This disc is the rear end of an equipment tray that slides into a dry tube of 108 mm bore. Two are needed a year.

Measure forward from the face of the flange ring behind it, and from the tube's axis. The ring has a 74 mm bore, through which leads pass, and 3.4 mm holes on a 41 mm radius at 45°, 135°, 220° and 320°.

A deck starts 4 mm forward, its underside 3 mm below the axis, with 3.4 mm holes 9 mm forward and 46 mm to each side. Two ballast spacers with M4 threads end 4 mm forward, 10 mm to each side and 35.5 mm below the axis.

The disc also carries a satellite receiver, 25 x 25 x 7 mm, and a radio, 12 x 25 x 3 mm. Both should lie as high as the bore allows. A leak probe, 24 x 8 mm, goes at the bottom.

The loaded tray weighs about 1.9 kg and is shared with a disc at the front.

Everything here stays dry and the load is under 20 N, so a PETG filament print will do. The disc is 105 mm across, which leaves 1.5 mm all round in the bore, and 4 mm thick. It prints with its aft face on the bed, and the shelf, ledges and bosses rise from it.

A 73 mm window passes the leads. It stops at a sill 29 mm below the axis, so that solid plate remains for the spacers and the probe. The spacers' screws are countersunk, because the aft face must lie flat on the flange.

Melted-in M3 inserts need more than 4 mm of depth, so 4 mm bosses back them up.

The shelf is stepped: 44 mm above the axis for the receiver and 48 mm for the thinner radio. Both tops then reach 51 mm, where their corners still clear the bore by 1.5 mm. Two ledges, 10 mm deep, take the deck's screws.

The part in build123d (millimetres):

```python
"""Rear disc. Its shelf holds both antennas close under the tube's crown.

z runs forward from the disc's front face, which lies 4 mm ahead of the flange ring's; y runs up from the tube's axis and x to the left.
In the constants' names, the endings _X, _Y and _Z mean forward, sideways and up: here z, x and y.
"""

import math
from build123d import *

CLEAR = {2: 2.4, 2.5: 2.9, 3: 3.4, 4: 4.5}
INSERT_D = {3: 4, 4: 5}
SUNK_M4_D = 9
PILOT = {2.2: 1.9, 2.9: 2.5}
LEAD_IN = 0.3
TRAY_SCREW_R, TRAY_BOSS_D, TRAY_BOSS_L = 41, 8, 4                    # unevenly spaced, so that the tray fits one way only
TRAY_SCREWS = [(TRAY_SCREW_R * math.cos(math.radians(a)), TRAY_SCREW_R * math.sin(math.radians(a))) for a in (45, 135, 220, 320)]
DISC_D = 105
DISC_T = 4
WINDOW_D = 73
WINDOW_SILL = -29
DECK_T = 3
DECK_SCREW_Y = 46
DECK_LEDGE = (10, 9, 10)
BALLAST_Z = -35.5
BALLAST_SCREW_Y = 10
RECEIVER, RADIO, ANTENNA_Z = (25, 25, 7), (12, 25, 3), 51
SHELF = (43, 28, 3)
RADIO_X = 30
SHELF_Z, RADIO_STEP = ANTENNA_Z - RECEIVER[2], RECEIVER[2] - RADIO[2]
HIGH = (Align.CENTER, Align.CENTER, Align.MAX)


def block(x, y, z, mode=Mode.ADD):
    """A box between pairs of coordinates, in the part that is being built."""
    (x0, x1), (y0, y1), (z0, z1) = sorted(x), sorted(y), sorted(z)
    add(Solid.make_box(x1 - x0, y1 - y0, z1 - z0, Plane(origin=(x0, y0, z0))), mode=mode)


def rod(d, start, way, length, mode=Mode.ADD):
    """A cylinder from a point along a direction, in the part that is being built."""
    add(Solid.make_cylinder(d / 2, length, Plane(origin=start, z_dir=way)), mode=mode)


def hole(d, start, way, depth):
    rod(d, start, way, depth, Mode.SUBTRACT)


def socket(d, start, way, depth):
    """A hole with a lead-in at its mouth."""
    hole(d, start, way, depth)
    add(Solid.make_cone(d / 2 + LEAD_IN, d / 2, LEAD_IN, Plane(origin=start, z_dir=way)), mode=Mode.SUBTRACT)


def both(half):
    return (-half, half)


def outline(points, plane=Plane.XY):
    return plane * Face(Wire.make_polygon([(x, y, 0) for x, y in points]))


def disc_features(way):
    """Ledges for the deck and holes for the ballast, on a disc whose inner face is z = 0 and looks along way."""
    length, width, height = DECK_LEDGE
    for side in both(1):
        block((side * (DECK_SCREW_Y - width / 2), side * (DECK_SCREW_Y + width / 2)), (-DECK_T - height, -DECK_T), (0, way * length))
        hole(PILOT[2.9], (side * DECK_SCREW_Y, -DECK_T, way * length / 2), (0, -1, 0), height - 2)
        hole(CLEAR[4], (side * BALLAST_SCREW_Y, BALLAST_Z, 0), (0, 0, -way), DISC_T)


length, width, thick = SHELF
with BuildPart() as disc:
    with BuildSketch():
        Circle(WINDOW_D / 2)
        with Locations((0, WINDOW_SILL)):
            Rectangle(DISC_D, DISC_D, align=(Align.CENTER, Align.MIN), mode=Mode.INTERSECT)
    window = extrude(amount=-DISC_T, mode=Mode.PRIVATE)
    Cylinder(DISC_D / 2, DISC_T, align=HIGH)
    add(window, mode=Mode.SUBTRACT)
    block(both(width / 2), (SHELF_Z - thick, SHELF_Z), (0, length))
    step = [(SHELF_Z, RADIO_X - RADIO_STEP), (SHELF_Z + RADIO_STEP, RADIO_X), (SHELF_Z + RADIO_STEP, length), (SHELF_Z, length)]
    extrude(outline(step, Plane.YZ), width / 2, both=True)
    disc_features(1)
    with Locations(*[Plane(origin=(x, BALLAST_Z, -DISC_T), z_dir=(0, 0, -1)) for x in both(BALLAST_SCREW_Y)]):
        CounterSinkHole(CLEAR[4] / 2, SUNK_M4_D / 2, DISC_T, 90)
    for x, y in TRAY_SCREWS:
        rod(TRAY_BOSS_D, (x, y, 0), (0, 0, 1), TRAY_BOSS_L)
        socket(INSERT_D[3], (x, y, -DISC_T), (0, 0, 1), DISC_T + TRAY_BOSS_L)

result = disc.part
```
